This cross frame stiffens a drone's thin plastic belly above two rubber pads. We need 100 a year, two for each aircraft.

Measure from the belly's inner face on the centre line.

- The shell is 1.2 mm thick. Inside, it is 158 mm wide at 11 mm up and 168 mm wide at 110 mm up, with flat sides and corners of about 11 mm radius at the belly.
- An upper shell's lip starts 110 mm up; stay below it.
- The pads are 20 mm across and 12 mm high, under the belly at 48 mm each side.
- A floor up to 110 mm wide rests on the frame, its underside 16.8 mm up.
- Leave at least 130 x 75 mm open above that floor for wiring.

Worst case: the 9.8 kg aircraft lands at 1.5 m/s with its legs folded. Four pads share 11 J and squash 8 mm, so each pushes up with about 700 N. Expect some damp.

The load enters 48 mm from the centre and leaves through the sides, so the bar under the floor works in bending.

Plywood suits a flat ring: it is light, it bonds well to the shell, and a laser cuts the outline without tooling. Varnish keeps the damp out.

- The outline follows the shell with 0.1 mm for glue at the belly and up to 0.3 mm at the sides, and stops 2.5 mm below the upper lip.
- The opening is 138 x 83 mm with 10 mm corners. Its lower edge is the floor's seat, which leaves a bar 16.7 mm deep.
- I make the frame 9 mm thick. With the side bars 26 mm outboard of the pads, the bar sees 700 x 26 = 18.2 N m. Its section modulus is 9 x 16.7² / 6 = 418 mm³, so the stress is 44 MPa. At 3 mm it would be 131 MPa, and plywood would break.

44 MPa is still close to what plywood bears on edge, so a drop test must prove it.

The part in OpenSCAD (millimetres):

```openscad
// Landing frame.
//
// It lies flat: x runs across the aircraft, y is up, and z runs through its thickness. The belly's inner face is at y = -131.8.
// The pod is the aircraft's shell: its rows and sections, LANDING_Y and FLOOR_Z have y aft and z up instead.

$fn = 96;

ROOT_X = 86;
// y, half, high, crown, edge, belly, bilge
POD_ROWS = [
    [-310, 28, -29.5, 2, 6, -75, 8],
    [-248, 56.5, -13.5, 4.5, 6, -100, 11],
    [-186, 78.5, 0, 5, 6, -133, 13],
    [-124, 85.5, 1.5, 4.5, 7, -134.5, 12],
    [-62, 82, 1.5, 4, 6, -133, 12],
    [0, ROOT_X, 1.5, 2.5, 5, -133, 12]
];
POD_DRAFT = 3;
TUB_WALL = 1.2;
BULKHEAD_TOP = -24;
LANDING_PLY = 9;
LANDING_Y = [-3, 247];
FLOOR_Z = -115;  // underside of the floor that rests on the frame
LIP_OUT = TUB_WALL + 0.1;
eps = 0.01;

// The point, or list of points, at t on the Bezier curve with these controls.
function bezier(controls, t) =
    len(controls) == 1 ? controls[0]
    : bezier([for (k = [0 : len(controls) - 2])
                  controls[k] * (1 - t) + controls[k + 1] * t], t);

// A round corner from a to b, whose tangents meet at tip.
function corner(a, tip, b) =
    let (controls = [a, a + (tip - a) * 0.55, b + (tip - b) * 0.55, b])
    [for (i = [0 : $fn]) bezier(controls, i / $fn)];

// A section's outline, from the points of its half, top to bottom.
function whole(half) =
    concat(half, [for (i = [len(half) - 1 : -1 : 0]) [-half[i].x, half[i].y]]);

// How much thicker than its wall the pod is at control row k, measured along each size.
function leaning(k) =
    let (a = POD_ROWS[max(k - 1, 0)],
         b = POD_ROWS[min(k + 1, len(POD_ROWS) - 1)])
    [for (i = [0 : len(a) - 1]) norm([1, (b[i] - a[i]) / (b[0] - a[0])])];

// A control section of the pod, inside a wall of that thickness:
// the side's top and foot, the bilge's tip and its end on the belly.
function pod_section(row, lean, wall) =
    let (half = row[1] - wall * lean[1],
         high = row[2] - wall * lean[2],
         crown = row[3],
         edge = row[4] - wall,
         belly = row[5] + wall * lean[5],
         bilge = row[6] - wall,
         shoulder = high - crown - edge,
         foot = belly + bilge,
         low_foot = half - (shoulder - foot) * tan(POD_DRAFT),
         low_belly = half - (shoulder - belly) * tan(POD_DRAFT))
    [[half, shoulder], [low_foot, foot], [low_belly, belly], [low_belly - bilge, belly]];

// The pod across y, from its shoulders down; behind the nose it runs parallel.
module pod_outline(y, wall = 0) {
    sections = [for (k = [0 : len(POD_ROWS) - 1]) pod_section(POD_ROWS[k], leaning(k), wall)];
    t = 1 - min(y, 0) / POD_ROWS[0][0];
    p = bezier(sections, t);
    polygon(whole(concat([p[0]], corner(p[1], p[2], p[3]))));
}

// The shell's inside at that place, less the glue's gap, up to just below the upper shell's lip.
module bulkhead_outline(y) {
    intersection() {
        pod_outline(y, LIP_OUT);
        translate([-100, -200]) square([200, BULKHEAD_TOP + 200]);
    }
}

module rectangle_rounded(width, height, r) {
    offset(r = r) square([width - 2 * r, height - 2 * r], center = true);
}

module ring_outline(y) {
    difference() {
        bulkhead_outline(y);
        translate([0, (FLOOR_Z + BULKHEAD_TOP - 8) / 2])
            rectangle_rounded(138, BULKHEAD_TOP - 8 - FLOOR_Z, 10);
    }
}

module landing_frame() {
    linear_extrude(LANDING_PLY) ring_outline(LANDING_Y[0]);
}

landing_frame();
```
